Two of a drone's four lift motors stand higher than the others, so that their propellers can overlap. This part carries one raised motor on top of its spacers.

Datum: the motor's axis.
- Motor above: base 42 mm across, four M3 threads on a 25 mm circle, at 0° and every 90°. Its shaft end needs a free hole of 10 mm.
- Below: four hexagon spacers, 5.5 mm across flats, with M3 threads at x = ±15 and y = ±20 mm.
- Motor screws come from below, spacer screws from above.
- Loads: 22 N upward and 0.55 N m of torque, with constant vibration.
- Ten a year. Every gram flies.

Two hole patterns in one plane need only a flat plate. It measures 45 x 51 mm, which covers the motor's base and leaves at least 3.8 mm of metal outside the spacers' holes. The corners are rounded to 5.5 mm.

For thickness I treat it as a beam over the 40 mm between spacers: 22 N x 40 / 4 = 220 N mm. Across the middle, where the shaft hole and two motor holes leave 28 mm of width, 2 mm sheet sees about 12 MPa. Against 276 MPa that leaves plenty for vibration.

The sheet is 6061-T6, laser-cut and anodised. All nine holes go straight through, so no second machining step is needed.

CAD program (CadQuery, mm):

```python
"""Motor riser."""

import cadquery as cq

PLATE = 2
M3_CLEAR = 3.4
LIFT_BOLTS = 12.5
LIFT_RELIEF = 10
RISER_BOLTS = (15, 20)
RISER_EDGE = 5.5

result = (
    cq.Workplane("XY")
    .rect(2 * (RISER_BOLTS[0] + RISER_EDGE) + 4, 2 * (RISER_BOLTS[1] + RISER_EDGE))
    .extrude(PLATE)
    .edges("|Z")
    .fillet(RISER_EDGE)
    .cut(cq.Workplane("XY").circle(LIFT_RELIEF / 2).extrude(PLATE))
    .cut(
        cq.Workplane("XY")
        .polarArray(LIFT_BOLTS, 0, 360, 4)
        .circle(M3_CLEAR / 2)
        .extrude(PLATE)
    )
    .cut(
        cq.Workplane("XY")
        .rarray(2 * RISER_BOLTS[0], 2 * RISER_BOLTS[1], 2, 2)
        .circle(M3_CLEAR / 2)
        .extrude(PLATE)
    )
)
```
